One wall of a desktop robot arm's turret holds the shoulder servo and the fixed end of a levelling rod. From the turning axis (x to the rear) and the underside of the 3 mm turret floor, the servo's shaft is at (-14, 30) mm and its 22.6 x 12 mm case is centred at (-8.7, 30), clamped by M3 screws 9.75 mm above and below that; the rod turns on an M3 screw at (22.0, 47.5) and loads it with about 1 N, while the servo stalls at 0.18 N m. The floor's tabs enter at x = -20 to -7.4 and 12.4 to 20, and two 3 mm cross members at x = ±25 each bring tabs 5.8 mm high, centred at heights 2.9 and 15.7, with an M3 screw between them at 9.3; 2,000 a year are wanted.

Everything here is a hole in one plane, so a laser-cut plate of 3 mm cast acrylic does the job without tooling.

The servo opening is 23.0 x 12.4 mm, 0.2 mm clear on each side. Tab slots are 3.2 mm wide for sheet that varies from 2.9 to 3.1 mm. The cross members' screws pass through 3.2 mm holes. The clamp screws and the rod's screw form their own threads in 2.6 mm holes, so no nuts are needed there.

The plate is 59 mm long and starts 3 mm below the floor, which leaves 2.9 mm of sheet under the lowest slots and beyond the end ones. The rod's screw stands highest. The top edge therefore slopes up from both ends to a round peak of 4.5 mm radius about that screw, with 3.2 mm of wall around its hole. Two small slots at the rear take a cable tie.

The part in FreeCAD (millimetres):

```python
"""Right side plate."""

from math import acos, atan2, cos, degrees, dist, radians, sin, sqrt
import FreeCAD as App
import Part
from FreeCAD import Vector

T = 3.0  # cast acrylic sheet, bought between 2.9 and 3.1
PLAY = 0.2  # beside each moving link, under each pivot screw's head, and in each tab's slot
SLOT = T + PLAY
RUN_D = 3.2  # an M3 screw passes or runs here
BITE_D = 2.6  # an M3 screw forms its own thread here, which grips it and keeps a pivot's end play set
CORNER_R = 3.0
POST_L = 20
SERVO_L = 22.6
SERVO_W = 12.0
SHAFT_OFF = 5.3  # shaft to the middle of the case
OPENING_L, OPENING_W = SERVO_L + 2 * PLAY, SERVO_W + 2 * PLAY
HORN_SEAT = 12.4  # the horn's arm bears on the driven piece at this height
FOOT_H = 3.0
PLATE_Z = FOOT_H + POST_L - T
COLLAR_SCREWS = 19.5
WALL_L = 59.0
FLOOR_TABS = [(-20.0, -7.4), (12.4, 20.0)]  # a sheet's thickness clear of the cross members' slots
FLOOR_Z = PLATE_Z + HORN_SEAT - T
WALL_Z = FLOOR_Z - T
CROSS_X, CROSS_H, CROSS_TAB = 25.0, 18.6, 5.8
CROSS_Z = FLOOR_Z + CROSS_H / 2
SHOULDER_X, SHOULDER_H = -14.0, 27.0  # from the base axis and the floor's top
SHOULDER = (SHOULDER_X, FLOOR_Z + T + SHOULDER_H)
RIGHT_FRONT_H, RIGHT_REAR_H, PEAK_R = 43.0, 45.5, 4.5  # the right plate's peak is an arc about the rear rod's anchor
TIE_X, TIE_HEIGHTS, TIE_SLOT = 18.5, (29.5, 34.5), (2.6, 2.2)
REAR_ARM, REAR_ANGLE = 40.0, 26.0  # from the servo's shaft to the rod's screw: the distance, and the angle above the x axis


def polar(length, angle, start=(0, 0)):
    return start[0] + length * cos(radians(angle)), start[1] + length * sin(radians(angle))


def heading(a, b):
    return degrees(atan2(b[1] - a[1], b[0] - a[0]))


def apex(a, from_a, b, from_b):
    """The point at these distances from a and b, to the right of the line from a to b."""
    span = dist(a, b)
    return polar(from_a, heading(a, b) - degrees(acos((from_a**2 + span**2 - from_b**2) / (2 * from_a * span))), a)


ANCHOR = polar(REAR_ARM, REAR_ANGLE, SHOULDER)


def holes(diameter, *places):
    return [Part.makeCylinder(diameter / 2, T, Vector(x, y, 0)) for x, y in places]


def slots(length, width, *places):
    return [Part.makeBox(length, width, T, Vector(x - length / 2, y - width / 2, 0)) for x, y in places]


def tab_slots(tabs, y=0.0):
    cutters = []
    for start, end in tabs:
        cutters += slots(end - start + PLAY, SLOT, ((start + end) / 2, y))
    return cutters


def servo_seat(middle, screw_d):
    """The opening for an SG90 case, and the holes of its collar's screws."""
    x, y = middle
    return slots(OPENING_L, OPENING_W, middle) + holes(
        screw_d, (x, y - COLLAR_SCREWS / 2), (x, y + COLLAR_SCREWS / 2)
    )


def wall_cutouts():
    """What both side plates have; y counts from their lower edge."""
    cutters = servo_seat((SHOULDER_X + SHAFT_OFF, SHOULDER[1] - WALL_Z), BITE_D)
    cutters += tab_slots(FLOOR_TABS, FLOOR_Z + T / 2 - WALL_Z)
    y, tab_offset = CROSS_Z - WALL_Z, (CROSS_H - CROSS_TAB) / 2
    for x in (-CROSS_X, CROSS_X):
        cutters += holes(RUN_D, (x, y))
        cutters += slots(SLOT, CROSS_TAB + PLAY, (x, y - tab_offset), (x, y + tab_offset))
    cutters += slots(*TIE_SLOT, *[(TIE_X, height) for height in TIE_HEIGHTS])
    return cutters


end, anchor = WALL_L / 2, (ANCHOR[0], ANCHOR[1] - WALL_Z)
front, rear = (-end, RIGHT_FRONT_H), (end, RIGHT_REAR_H)
front_slope, rear_slope = (sqrt(dist(corner, anchor) ** 2 - PEAK_R**2) for corner in (front, rear))
front_top, rear_top = apex(anchor, PEAK_R, front, front_slope), apex(rear, rear_slope, anchor, PEAK_R)

outline = Part.makePolygon([Vector(x, y, 0) for x, y in (front_top, front, (-end, 0), (end, 0), rear, rear_top)])
peak = Part.Arc(Vector(*rear_top, 0), Vector(anchor[0], anchor[1] + PEAK_R, 0), Vector(*front_top, 0)).toShape()
plate = Part.Face(Part.Wire(outline.Edges + [peak])).extrude(Vector(0, 0, T))

# the upright edges below the peak
corners = [
    e for e in plate.Edges
    if abs(e.CenterOfMass.z - T / 2) < 0.01 and e.CenterOfMass.y < RIGHT_REAR_H + 0.01
]
plate = plate.makeFillet(CORNER_R, corners)

result = plate.cut(wall_cutouts() + holes(BITE_D, anchor))
Part.show(result)
```
